- Guards the hydraulic valves on a crawler's left side, and comes off for service.
- Datum: x rearward, y to the right of the middle, z from the floor.
- Valves: x −169 to 79, reaching out to y −224 and up to z 489. They stand on a block whose plugs reach out to y −243.
- Below runs a 42.4 tube at y −262, z 300.2. Above runs another at y −163, z 585.
- Four tabs are tapped M6. The lower two are upright, outer faces at y −261, holes at x −320 and 60, 22 above the tube. The upper two lean inward by 39°, holes at x −170 and 72, 22 short of the upper tube.
- Knocks from debris; corrosive splash; handled with wet gloves.
- Make 30 a year.

The tabs lie in two planes 39° apart, so one sheet with a single fold reaches all four. It is 2 mm 316, stiffened by its fold and about 1.6 kg, light enough to hold in one hand while the screws go in.

The lower part stands upright from z 323, just above the tube, to the fold at 462. The upper part runs 132 up the slope and stops about 5 short of the upper tube, so the panel lifts straight off. The ends slope: it spans x −385 to 78 at the foot, −255 to 103 at the fold and −198 to 115 at the top, which covers every valve.

Four holes of 6.6 match the tabs. Three slanted slots of 32 × 4 are cut in the lower part. The blank is laser-cut and folded with an inside radius of 2, and its edges are broken by 0.3 for the hands that lift it.

The model, in CadQuery:

```python
"""Left panel."""

import math
import cadquery as cq

EDGE_BREAK = 0.3  # brushed onto the cut edges that a hand meets
CLEAR = {3: 3.4, 4: 4.5, 5: 5.5, 6: 6.6, 8: 9, 10: 11, 12: 13.5, 16: 17.5}
CHEEK_Z1 = 279
GUARD_D = 42.4
GUARD_Y = 163
GUARD_Z = 585
WING_Y = 262
WING_Z = CHEEK_Z1 + GUARD_D / 2
TAB_HOLE = 22
PANEL_T, PANEL_Z0, PANEL_FOLD, PANEL_LEAN, PANEL_SLOPE = 2, 323, 462, 39, 132
PANEL_FOOT, PANEL_WAIST, PANEL_TOP = (-385, 78), (-255, 103), (-198, 115)  # front and rear x
PANEL_SCREWS = ((-320, 60), (-170, 72))  # x of the lower and of the upper pair

PANEL_BEND = 2 * PANEL_T  # outside radius
PANEL_SETBACK = PANEL_BEND * math.tan(math.radians(PANEL_LEAN / 2))
UPPER_TAB = math.hypot(WING_Y - GUARD_Y, GUARD_Z - PANEL_FOLD) - GUARD_D / 2 + 0.6  # from the fold up the slope to the upper tube
PANEL_FOOT_Z = WING_Z + GUARD_D / 2 - PANEL_FOLD

# the fold's outer edge is the x axis
lower = (
    cq.Workplane("XZ")
    .polyline([
        (PANEL_FOOT[0], PANEL_Z0 - PANEL_FOLD),
        (PANEL_FOOT[1], PANEL_Z0 - PANEL_FOLD),
        (PANEL_WAIST[1], -PANEL_SETBACK),
        (PANEL_WAIST[0], -PANEL_SETBACK),
    ])
    .close()
    .extrude(-PANEL_T)
    .edges("|Y").edges("<Z").edges(">X").fillet(3)
    .edges("|Y").edges("<X").fillet(2)
    .pushPoints([(-282 + 14 * k, -83) for k in range(3)])
    .slot2D(32, 4, 55)
    .cutBlind(-PANEL_T)
    .faces("|Y").edges("not >Z").chamfer(EDGE_BREAK)
    .pushPoints([(x, PANEL_FOOT_Z + TAB_HOLE) for x in PANEL_SCREWS[0]])
    .circle(CLEAR[6] / 2)
    .cutBlind(-PANEL_T)
)

# drawn upright, then leaned about the fold
upper = (
    cq.Workplane("XZ")
    .polyline([
        (PANEL_WAIST[0], PANEL_SETBACK),
        (PANEL_WAIST[1], PANEL_SETBACK),
        (PANEL_TOP[1], PANEL_SLOPE),
        (PANEL_TOP[0], PANEL_SLOPE),
    ])
    .close()
    .extrude(-PANEL_T)
    .edges("|Y").edges(">Z").fillet(3)
    .faces("|Y").edges("not <Z").chamfer(EDGE_BREAK)
    .pushPoints([(x, UPPER_TAB - TAB_HOLE) for x in PANEL_SCREWS[1]])
    .circle(CLEAR[6] / 2)
    .cutBlind(-PANEL_T)
    .rotate((0, 0, 0), (1, 0, 0), -PANEL_LEAN)
)

bend = (
    cq.Workplane("XY", origin=(0, 0, -PANEL_SETBACK))
    .moveTo(PANEL_WAIST[0], 0)
    .rect(PANEL_WAIST[1] - PANEL_WAIST[0], PANEL_T, centered=False)
    .revolve(PANEL_LEAN, (0, PANEL_BEND), (-1, PANEL_BEND))
)

result = lower.union(bend).union(upper)
```
